Job: carry the rear laser scanner of a mobile robot and support the plastic skirt around it. The part is fixed to the battery door and comes off with it.

Take y outward from the door's outer face, x from the centreline and heights from the floor.

- Scanner: 0.6 kg, base 80 square at height 98, centred at y 69. It is screwed from below with M5 at x ±22, y 55 and 83. The same screws also hold a small bracket underneath.
- Its two leads leave the side facing the door at x ±16 and must go down between scanner and door.
- Skirt: its ledge has its underside at height 125 and slides on from outside, under two M5 screws at x ±120, y 47.

The scanner's aim must not shift when the skirt is knocked. Indoor use, 60 a year.

The scanner needs a seat 27 mm lower than the skirt, so the section is a shallow well with a wing on each side. That is four bends in one laser-cut sheet of 3 mm S235. The folds stiffen it lengthwise, which helps the scanner keep its aim, and steel welds straight to the door.

The well is 96 mm wide inside and leaves 8 mm on each side of the scanner. Its floor is at 98 mm. The wings lie at 125 mm under the skirt's ledge and reach x ±150, which is 30 mm past the skirt's screws.

The tray runs 102 mm out from the door. A notch 60 mm wide and 20 mm deep at the door end lets both leads drop straight down.

The scanner holes are 5.5 mm clearance holes. The wing holes are 6.4 mm for pressed-in M5 nuts, so the skirt's screws can be driven from above.

The part in FreeCAD (millimetres):

```python
"""Tail tray. It is drawn from the robot's middle and runs out towards -y: the door's outer face is at y = -253. Heights are from the floor."""

import FreeCAD as App
import Part
from FreeCAD import Vector

SIDES = (-1, 1)  # left and right
CLEAR = {3: 3.4, 4: 4.5, 5: 5.5, 6: 6.6, 8: 9}  # clearance holes, ISO 273
CLINCH = {4: (5.4, 7.9, 2), 5: (6.4, 8.7, 2), 6: (8.7, 11, 4)}  # self-clinching nuts: hole, body, height
WALL = 3
DECK_Z = 250
LEDGE_Z = 128
LEDGE_X, LEDGE_Y = 120, 300  # slots in the skirt's ledge slide under the flanged sleeves on its two screws, which stay in
LEDGE_SCREWS = [(s * LEDGE_X, -LEDGE_Y) for s in SIDES]
SHEET = 3
BOX_Y = 247
WING_X, NOSE_FLOOR, NOSE_WELL, NOSE_LENGTH = 150, 98, 48, 105
LEAD_NOTCH = (60, 20)  # in the tail tray, for the scanner's leads
SCANNER_SCREWS = [(a * 22, -322 + b * 14) for a in SIDES for b in SIDES]


def both_sides(half):
    """The corners of a right half, followed by those of the left."""
    return half + [(-c[0], *c[1:]) for c in reversed(half) if c[0]]


def fillet_bends(shape, corners, r):
    """Rounds the edges along y that pass through the corners (x, z)."""
    edges = [
        e for e in shape.Edges
        if e.BoundBox.YLength > 1
        and any(abs(e.CenterOfMass.x - x) < 0.01 and abs(e.CenterOfMass.z - z) < 0.01 for x, z in corners)
    ]
    return shape.makeFillet(r, edges)


def end_tray(start):
    """Carries the scanner in its well and the skirt on its wings; it starts so far out from the door's inner face, at y = -250."""
    y = -BOX_Y - SHEET - start
    wing_top = LEDGE_Z - WALL
    upper = [(NOSE_WELL, NOSE_FLOOR), (NOSE_WELL, wing_top), (WING_X, wing_top)]
    lower = [(NOSE_WELL + SHEET, NOSE_FLOOR - SHEET), (NOSE_WELL + SHEET, wing_top - SHEET), (WING_X, wing_top - SHEET)]
    outline = both_sides(upper)[3:] + upper + (both_sides(lower)[3:] + lower)[::-1]
    points = [Vector(x, y, z) for x, z in outline]
    section = Part.Face(Part.makePolygon(points + points[:1]))
    tray = section.extrude(Vector(0, -(NOSE_LENGTH - start), 0))

    # bends: inside radius SHEET, outside radius 2 * SHEET
    tray = fillet_bends(tray, both_sides([lower[0], upper[1]]), 2 * SHEET)
    tray = fillet_bends(tray, both_sides([upper[0], lower[1]]), SHEET)

    holes = [Part.makeCylinder(CLEAR[5] / 2, DECK_Z, Vector(x, y, 0)) for x, y in SCANNER_SCREWS]
    holes += [Part.makeCylinder(CLINCH[5][0] / 2, DECK_Z, Vector(x, y, 0)) for x, y in LEDGE_SCREWS]
    return tray.cut(holes)


notch = Part.makeBox(
    LEAD_NOTCH[0], 2 * LEAD_NOTCH[1], SHEET,
    Vector(-LEAD_NOTCH[0] / 2, -BOX_Y - 2 * SHEET - LEAD_NOTCH[1], NOSE_FLOOR - SHEET),
)
notch = notch.makeFillet(6, [e for e in notch.Edges if e.BoundBox.ZLength > 1])

result = end_tray(SHEET).cut(notch)
Part.show(result)
```
